Between the motor pinion and the reducer's input wheel of a robot joint, one gear must bridge the gap. All three axes lie in line: the pinion, 40 teeth, is 83 mm away on one side, and the wheel, 88 teeth, 131 mm on the other. Both have module 2, a 20° pressure angle and teeth 0.05 mm thin. From the pinion's lower face, the pinion's teeth reach from 0 to 18 mm and the wheel's from 1 to 17. The gear runs on a fixed 20 mm shaft with two ball bearings 20 × 32 × 7 of clearance C3, at 1.5 to 8.5 and 10.5 to 17.5 mm. The tooth force is 175 N lasting and 500 N at peak in either direction, at up to 3,320 rpm in gear oil. About 0.1 mm of backlash per mesh is accepted. Yearly need: 1,200.

The centre distances fix 43 teeth, 86 mm pitch diameter. I make the gear 18 mm wide, so that it covers the wheel's full face and both bearings lie under the teeth. Both meshes push the same way, 1,000 N at peak, or about 540 N on the lower bearing and 460 on the upper.

The load stands still while the outer rings turn, so they would creep in a loose seat. They are pressed from both sides into 31.98 mm bores, against a 2 mm rib in the middle; its 29 mm bore leaves a shoulder for each ring.

At the pinion the nominal flank pressure is about 235 MPa lasting and 395 at peak. Tempered 42CrMo4 bears about 700, so hardening and tooth grinding aren't needed. The blank is turned, both seats are ground in one holding, and the teeth are finish-hobbed true to them. Each tooth is 0.05 mm thin, for the backlash.

The part in build123d (millimetres):

```python
"""Idler gear. Its lower face lies on z = 0, which is 0.5 mm above the pinion's lower face."""

import math
from build123d import *

def polar(r, angle, x=0, y=0):
    return x + r * math.cos(math.radians(angle)), y + r * math.sin(math.radians(angle))


lead_in = 1
edge_chamfer = 0.5
module = 2
backlash = 0.05
idler_teeth = 43
pinion_teeth = 40
gear_wide = 18
idler_bearing = (20, 32, 7)
idler_rib = 2
idler_rib_bore = 29
idler_seat = idler_bearing[1] - 0.02  # N6: the outer rings turn under the load and sit tight


def flat(points, plane=Plane.XY):
    return plane * Face(Wire.make_polygon(points))


def turned(profile):
    """A body of revolution about z from its half section (radius, z)."""
    return Solid.revolve(flat(profile, Plane.XZ), 360, Axis.Z)


rib_low = (gear_wide - idler_rib) / 2
idler_half = [(idler_seat / 2 + edge_chamfer, 0), (idler_seat / 2, lead_in), (idler_seat / 2, rib_low), (idler_rib_bore / 2, rib_low)]
idler_inside = [*idler_half, *((r, gear_wide - z) for r, z in reversed(idler_half))]


def gear_outline(teeth):
    """Involute teeth of 20 degrees, the first on +x."""
    pitch_r = module * teeth / 2
    base_r, root_r, tip_r = pitch_r * math.cos(math.radians(20)), pitch_r - 1.25 * module, pitch_r + module

    def involute(r):
        angle = math.acos(min(base_r / r, 1))
        return math.tan(angle) - angle

    def half_tooth(r):
        return math.degrees((math.pi * module / 2 - backlash) / (2 * pitch_r) + involute(pitch_r) - involute(r))

    flank = [(r, half_tooth(r)) for r in (root_r + (tip_r - root_r) * k / 5 for k in range(6))]
    edges = []
    for a in (360 * k / teeth for k in range(teeth)):
        edges += [Edge.make_spline([Vector(polar(r, a - h)) for r, h in flank]),
                  Edge.make_three_point_arc(*(polar(tip_r, a + side * flank[-1][1]) for side in (-1, 0, 1))),
                  Edge.make_spline([Vector(polar(r, a + h)) for r, h in reversed(flank)]),
                  Edge.make_three_point_arc(*(polar(root_r, a + turn) for turn in (flank[0][1], 180 / teeth, 360 / teeth - flank[0][1])))]
    return Face(Wire(edges))


def bored(inside):
    return turned([(0, inside[0][1]), *inside, (0, inside[-1][1])])


half_tooth = Rot(0, 0, 180 / pinion_teeth)

with BuildPart() as idler:
    extrude(gear_outline(idler_teeth), gear_wide)
    add(bored(idler_inside), mode=Mode.SUBTRACT)

result = idler.part
```
